Each scissor arm of a lift table ends in a roller on an overhung 30 mm pin. The arm is 20 mm thick, which is too short a seat, and we want a piece on its inner face to lengthen it.

Take the pin's axis as datum. The arm's end is rounded to 24 mm radius and widens toward the pivot. On some arms a box-section crossmember, 60 mm high, has its face 55 mm from the axis on the pivot side, and the piece should tie into it there. A 4 mm forked keeper lies on the piece's inner face and stops the pin turning; its M8 x 12 screw is 32 mm from the axis, toward the pivot.

In use the roller carries 8 kN, about 30 mm outside the arm's outer face. When the table is blocked for service it takes 23.5 kN at 49 mm. Arms are S355. Yearly need: 1,200.

Service blocking decides the thickness. In the bare 20 mm arm, 23.5 kN acting 49 mm out would press the seat's edge with about 730 MPa, far beyond the arm's yield. A pad of another 20 mm makes the seat 40 mm long and brings this down to about 220 MPa. Local stress at the bore's edge is higher, so slight yielding there still has to be checked by test.

The pad is laser cut from S355, like the arm, and welded to it. Its nose follows the arm's 24 mm radius, so nothing sticks out toward the track. From there the sides run straight to a heel 36 mm wide, 55 mm from the axis, where it meets the crossmember and can be welded to it.

In service blocking the pin pushes the pad and the arm opposite ways, and the weld between them has to hold about 49 kN. It therefore runs all round, with a throat of 5 mm. A 7 mm fillet gives that, but round the nose the flush edges leave no ledge for one, and along the sides the ledge is 7 mm wide only from about 27 mm behind the axis. So the pad's edge has a 5 mm bevel toward the arm, round the nose and along both sides. It is ground before welding, and the groove that it forms is filled, and dressed flush at the nose. The heel takes a 7 mm fillet, to the arm or to the crossmember.

The 30 mm bore is reamed in line with the arm after welding, because two separately finished holes would not line up. The M8 hole is tapped 12 mm deep and stays blind, clear of the arm.

CAD program (FreeCAD, mm):

```python
"""Roller pad."""

from math import asin, atan2, cos, dist, radians, sin
import FreeCAD as App
import Part
from FreeCAD import Vector

ARM_L = 1570
ARM_END_R = 24
ROLLER_BUSH = (30, 34, 40)
PAD_T, PAD_HEEL = 20, 36  # a pad on each arm's end lengthens the seat of the overhung roller pin
PAD_GROOVE = 5  # bevel toward the arm, for the weld where the arm leaves no ledge for a fillet
MEMBER_W = 100
MEMBER_U = 680
KEEPER_REACH = 32
KEEPER_SCREW = 8
HALF = ARM_L / 2
PAD_REACH = HALF - MEMBER_U - MEMBER_W / 2
COARSE = {4: 0.7, 5: 0.8, 6: 1, 8: 1.25, 10: 1.5, 12: 1.75}


def tapped(body, at, d, length):
    """Cuts a tapped hole down from the point, with the drilled hole two pitches deeper than the thread."""
    pitch = COARSE[d]
    down = Vector(0, 0, -1)
    thread = Part.makeCylinder(d / 2, length, at, down)
    drilled = Part.makeCylinder(round(d - pitch, 2) / 2, length + 2 * pitch, at, down)
    return body.cut(thread).cut(drilled)


def tangent(centre, radius, point, hand):
    """Where a line from the point touches the circle."""
    turn = atan2(point[1] - centre[1], point[0] - centre[0]) + hand * (radians(90) - asin(radius / dist(centre, point)))
    return centre[0] + radius * cos(turn), centre[1] + radius * sin(turn)


def make_roller_pad():
    """Lies on the inside of an arm's end and carries the keeper; on some arms its heel meets the crossmember."""
    heel = (PAD_REACH, PAD_HEEL / 2)
    x, y = tangent((0, 0), ARM_END_R, heel, 1)
    z = -PAD_T / 2
    start, end = Vector(x, y, z), Vector(x, -y, z)
    sides = Part.makePolygon([start, Vector(heel[0], heel[1], z), Vector(heel[0], -heel[1], z), end])
    nose = Part.Arc(end, Vector(-ARM_END_R, 0, z), start).toShape()
    pad = Part.Face(Part.Wire(sides.Edges + [nose])).extrude(Vector(0, 0, PAD_T))
    # all but the heel
    groove = [e for e in pad.Edges if e.BoundBox.ZMax < 0 and e.BoundBox.XMin < PAD_REACH - 1]
    pad = pad.makeChamfer(PAD_GROOVE, groove)
    pad = pad.cut(Part.makeCylinder(ROLLER_BUSH[0] / 2, PAD_T + 2, Vector(0, 0, z - 1)))
    return tapped(pad, Vector(KEEPER_REACH, 0, PAD_T / 2), KEEPER_SCREW, 12)


result = make_roller_pad()
Part.show(result)
```
